- Passes the turn of a toy's drive wheel on to an eye's pinion, so that both turn the same way.
- Drive wheel: nylon, 30 teeth, axis 21 mm away. Eye pinion: nylon, 12 teeth, axis 12 mm away on the opposite side, in one straight line. Both are module 1, 20 degrees, 6 mm wide, centred on the same plane.
- Runs free on a fixed steel pin, 3 mm across, between two flat faces that stand 3.5 mm to either side of that plane.
- Tooth force about 1.3 N; bursts of some 900 rpm, a few seconds at a time.
- A little grease at assembly, none later.
- 600,000 a year, two per toy.

Centres of 21 and 12 mm at module 1 both ask for 12 teeth. Since the two mates are nylon, I choose acetal: unlike plastics rub with less wear and noise, and acetal runs well on a steel pin. With 1.3 N on a tooth, strength isn't the question.

The teeth are 6 mm wide like their mates', thinned for about 0.2 mm of backlash in each mesh so that moulding scatter can't bind the train. The bore is 3.2, which gives 0.2 of play on the pin, with a lead-in at both ends.

A small hub, 5.2 across, stands 0.25 proud on each side. Only these rings rub on the fixed faces, and the total of 6.5 leaves 0.5 of end float. The part is injection moulded, with its gate in a dimple 0.6 deep beside the hub, so the gate's pip stays below the rubbing face.

The part in CadQuery (millimetres):

```python
"""Idler."""

import math
import cadquery as cq

LEAD_IN = 0.3
MODULE, PRESSURE_ANGLE, BACKLASH, GEAR_W = 1, 20, 0.2, 6
SMALL_TEETH = 12
BEARING_D = 3.2
HUB_PROUD = 0.25
SMALL_HUB_D = 5.2
DIMPLE_D = 1.7
DIMPLE_DEPTH = 0.6
SMALL_GATE_R = 3.65


def toward(distance, degrees):
    return distance * math.cos(math.radians(degrees)), distance * math.sin(math.radians(degrees))


def level(z):
    return cq.Workplane("XY", origin=(0, 0, z))


def gear(teeth, module=MODULE, shift=0.0, addendum=1.0, thinned=BACKLASH / 2, plane="XY", z=0):
    """An involute spur gear's outline, with a tooth on +x."""
    pitch_r, angle = module * teeth / 2, math.radians(PRESSURE_ANGLE)
    base_r, root_r, tip_r = pitch_r * math.cos(angle), pitch_r + module * (shift - 1.25), pitch_r + module * (shift + addendum)
    foot_r, step = max(base_r, root_r), 360 / teeth
    thickness = module * (math.pi / 2 + 2 * shift * math.tan(angle)) - thinned

    def flank(r, side, k):
        roll = math.acos(min(base_r / r, 1))
        half = thickness / (2 * pitch_r) + math.tan(angle) - angle - math.tan(roll) + roll
        return toward(r, k * step + side * math.degrees(half))

    middle_r = (foot_r + tip_r) / 2
    outline = cq.Workplane(plane, origin=(0, 0, z)).moveTo(*flank(root_r, -1, 0))
    for k in range(teeth):
        if root_r < foot_r:
            outline = outline.lineTo(*flank(foot_r, -1, k))
        outline = (
            outline.threePointArc(flank(middle_r, -1, k), flank(tip_r, -1, k))
            .threePointArc(toward(tip_r, k * step), flank(tip_r, 1, k))
            .threePointArc(flank(middle_r, 1, k), flank(foot_r, 1, k))
        )
        if root_r < foot_r:
            outline = outline.lineTo(*flank(root_r, 1, k))
        outline = outline.threePointArc(toward(root_r, (k + 0.5) * step), flank(root_r, -1, k + 1))
    return outline.close()


def small_gear(bore):
    """An idler or eye pinion, its teeth centred on z = 0"""
    hub_w = GEAR_W + 2 * HUB_PROUD
    hub = level(-hub_w / 2).circle(SMALL_HUB_D / 2).extrude(hub_w)
    dimple = level(GEAR_W / 2).center(SMALL_GATE_R, 0).circle(DIMPLE_D / 2).extrude(-DIMPLE_DEPTH)
    return (
        gear(SMALL_TEETH, addendum=0.95, z=-GEAR_W / 2)
        .extrude(GEAR_W)
        .union(hub)
        .cut(level(-GEAR_W).circle(bore / 2).extrude(2 * GEAR_W))
        .faces("<Z or >Z")
        .edges(cq.selectors.RadiusNthSelector(0))
        .chamfer(LEAD_IN)
        .cut(dimple)
    )


def make_idler():
    return small_gear(BEARING_D)


result = make_idler()
```
